We need the pinion for a servo motor's shaft. The shaft is plain, 1.5 mm across, and ends 4.4 mm above the motor's front face. The motor's boss takes up the first 1.4 mm.

The pinion drives a nylon wheel with 50 teeth, module 0.3, 20° pressure angle and a profile shift of -0.35. The wheel's axis is 9.0 mm away, and its teeth lie between 2.25 and 3.45 mm above the motor's face. The ratio is to be 5:1.

After the pinion is on, the motor goes up through a 5 mm bore in the case, with a roof 4.9 mm above the motor's face. The pinion has to pass that bore and clear the roof.

It turns at up to 18,000 rpm, reverses constantly, and carries 5.6 mN·m at stall. One for each of 30,000 servos a year.

Five to one on a 50-tooth wheel means ten teeth. A profile shift of +0.35 thickens their roots, keeps undercut slight and matches the wheel's shift, so the centre distance stays at 9.0 mm.

The shift also raises the root circle to 2.46 mm. That leaves 0.48 mm of metal around the bore; unshifted teeth would leave 0.38. So thin a ring under a press fit, with five turns to each one of the wheel, calls for steel: 42CrMo4 rod, heat treated as sold, turned, reamed and then hobbed.

The bore is 1.49 mm, 0.01 tight on the shaft. The grip must resist 5.6 / 0.75 = 7.5 N at the shaft's surface, so no flat or key is needed.

A length of 2.6 mm gives the press fit more hold than the wheel's 1.2 mm face would, and still clears the boss by 0.4 mm. At 3.81 mm over the tips, the pinion passes the 5 mm bore.

The model, in build123d:

```python
"""Motor pinion, drawn upside down: z = 0 is the end that comes level with the shaft's end, 4.4 above the motor's face.
The end with the chamfered bore, at z = 2.6, faces the motor and goes onto the shaft first."""

import math
from build123d import *

FAST_THIN = 0.025
MOTOR_PINION = (0.3, 10, 0.35, FAST_THIN, 20)
PIN_D = 1.5
EDGE = 0.1
PRESS = 0.01
PRESS_BORE = PIN_D - PRESS
MOTOR_PINION_L = 2.6


def tip_d(gear):
    module, teeth, shift, *_ = gear
    return module * (teeth + 2 + 2 * shift)


def root_d(gear):
    module, teeth, shift, *_ = gear
    return module * (teeth - 2.5 + 2 * shift)


def polar(r, degrees):
    return r * math.cos(math.radians(degrees)), r * math.sin(math.radians(degrees))


def gear_outline(gear, outside=None, root=None):
    """Involute teeth with round roots, the first on +x; outside cuts their tips down."""
    module, teeth, shift, thin, pressure_angle = gear
    alpha, pitch_r = math.radians(pressure_angle), module * teeth / 2
    base_r, root_r, tip_r = pitch_r * math.cos(alpha), (root or root_d(gear)) / 2, (outside or tip_d(gear)) / 2
    thickness = module * (math.pi / 2 + 2 * shift * math.tan(alpha)) - thin
    start_r = max(base_r, root_r + 0.3 * module)

    def spot(r, tooth, side):
        roll = math.acos(min(base_r / r, 1))
        half = thickness / (2 * pitch_r) + math.tan(alpha) - alpha - math.tan(roll) + roll
        return polar(r, 360 * tooth / teeth + side * math.degrees(half))

    with BuildLine(mode=Mode.PRIVATE) as tooth:
        for side in (-1, 1):
            ThreePointArc(*[spot(r, 0, side) for r in (start_r, (start_r + tip_r) / 2, tip_r)])
        ThreePointArc(*[spot(tip_r, 0, side) for side in (-1, 0, 1)])
        ThreePointArc(spot(start_r, 0, 1), spot(root_r, 0.5, 0), spot(start_r, 1, -1))
    outline = Face(Wire([edge.rotate(Axis.Z, 360 * k / teeth) for k in range(teeth) for edge in tooth.edges()]))
    return outline if outline.normal_at().Z > 0 else -outline


def tooth_spaces(gear):
    """What the hob takes from a blank."""
    return Face(Wire.make_circle(tip_d(gear)), [gear_outline(gear, tip_d(gear) + 0.02).outer_wire()])


gear = MOTOR_PINION
length = MOTOR_PINION_L
bore = PRESS_BORE
stub_d = None
stub_l = 0.0

tip = tip_d(gear) / 2
end = [(tip, length - stub_l), (stub_d / 2, length - stub_l), (stub_d / 2, length - EDGE), (stub_d / 2 - EDGE, length)] if stub_d else [(tip, length - EDGE), (tip - EDGE, length)]
with BuildPart() as part:
    with BuildSketch(Plane.XZ):
        Polygon((bore / 2, 0), (tip - EDGE, 0), (tip, EDGE), *end, (bore / 2 + EDGE, length), (bore / 2, length - EDGE), align=None)
    revolve(axis=Axis.Z)
    extrude(tooth_spaces(gear), length, mode=Mode.SUBTRACT)

result = part.part
```
